A spring balancer for a robot arm is a steel tube, 203.2 mm outside and 190.5 mm inside, with a 73 mm rod sliding out of one end. We need the wall that closes this end for good, 400 a year. Two nested springs press on it with up to 16.3 kN, 12 mm inside the tube's end; the outer one is 186 mm across, the inner one has a 112 mm bore. The wall guides the rod through two bronze bushes, 85 mm outside and 30 mm long, behind a wiper of 85 x 7 mm. Grease has to reach the rod between the bushes from outside, in dusty air.

The springs push on this wall all its life, so it is welded to the tube all round. That asks for weldable S355, and the shape is fully round, so it is turned from bar.

- **Plug:** 188.7 mm across and 12 mm long. It enters even a narrow tube, and its inner face is the springs' seat.
- **Flange:** 203.2 mm, flush with the tube, 6 mm thick. It stops on the tube's end and gives the weld its edge. The springs are already squeezed at that point and push the wall off with about 6.5 kN, so a guarded press must hold it home until the weld is finished and cold.
- **Spigot:** 110 mm across, reaching 48 mm beyond the seat. It centres the inner spring with 1 mm to spare each side and gives the bushes length.
- **Bore:** 85 mm right through, for both bushes, a 6 mm grease gap between them, and the wiper in a collar of 98 mm outside.

A slanted 5 mm hole with an M6 thread leads from the outer face to the grease gap.

The model, in OpenSCAD:

```openscad
// End wall. z points into the tube, whose end lies at z = -759.

$fn = 240;

CAN_D = 203.2;
CAN_WALL = 6.35;
TUBE_END = -759;
CAN_END = -765;
SPRING_FLOOR = -747;
CAN_BORE = CAN_D - 2 * CAN_WALL;  // drawn tube, greased inside
CAN_PLUG = CAN_BORE - 1.8;  // the plug enters even the narrowest tube
BUSH_D = 85;
BUSH_LENGTH = 30;
SPRING_PILOT = 110;
WIPER = 7;
GREASE_GAP = 6;
END_WALL_TOP = CAN_END + 2 * BUSH_LENGTH + GREASE_GAP;
END_WALL_START = CAN_END - WIPER;
WIPER_D = 98;
LEAD = 1;  // chamfer on each proud edge

// Grease way to the bushes: nipple seat, M6 thread and drilled hole
NIPPLE_X = 58;
NIPPLE_TILT = 25;
NIPPLE_SINK = 2;
SEAT_D = 12;
SEAT_TOP = 6;
SEAT_DEPTH = 4.8;
SEAT_POINT = 118;
THREAD_D = 6;
THREAD_DEPTH = 10;
DRILL_D = 5;
DRILL_DEPTH = 40;
DRILL_POINT = 140;

eps = 1;

function point_length(d, angle) = d / 2 * tan(90 - angle / 2);

module blank() {
    rotate_extrude()
        polygon([
            // outside
            [WIPER_D / 2 - LEAD, END_WALL_START],
            [WIPER_D / 2, END_WALL_START + LEAD],
            [WIPER_D / 2, CAN_END],
            [CAN_D / 2 - LEAD, CAN_END],
            [CAN_D / 2, CAN_END + LEAD],
            [CAN_D / 2, TUBE_END - LEAD],
            [CAN_D / 2 - LEAD, TUBE_END],
            [CAN_PLUG / 2, TUBE_END],
            [CAN_PLUG / 2, SPRING_FLOOR - LEAD],
            [CAN_PLUG / 2 - LEAD, SPRING_FLOOR],
            [SPRING_PILOT / 2, SPRING_FLOOR],
            [SPRING_PILOT / 2, END_WALL_TOP - LEAD],
            [SPRING_PILOT / 2 - LEAD, END_WALL_TOP],
            // bore
            [BUSH_D / 2 + LEAD, END_WALL_TOP],
            [BUSH_D / 2, END_WALL_TOP - LEAD],
            [BUSH_D / 2, END_WALL_START + LEAD],
            [BUSH_D / 2 + LEAD, END_WALL_START]
        ]);
}

// The room that the grease way takes out, from its top face down.
module bush_grease_way() {
    seat_z = SEAT_TOP - SEAT_DEPTH;
    rotate_extrude()
        polygon([
            [0, SEAT_TOP + eps],
            [0, -DRILL_DEPTH - point_length(DRILL_D, DRILL_POINT)],
            [DRILL_D / 2, -DRILL_DEPTH],
            [DRILL_D / 2, -THREAD_DEPTH],
            [THREAD_D / 2, -THREAD_DEPTH],
            [THREAD_D / 2, seat_z - point_length(SEAT_D - THREAD_D, SEAT_POINT)],
            [SEAT_D / 2, seat_z],
            [SEAT_D / 2, SEAT_TOP + eps]
        ]);
}

difference() {
    blank();
    translate([NIPPLE_X, 0, CAN_END])
        rotate([180, 0, 0])
            rotate([0, NIPPLE_TILT, 0])
                translate([0, 0, -NIPPLE_SINK])
                    bush_grease_way();
}
```
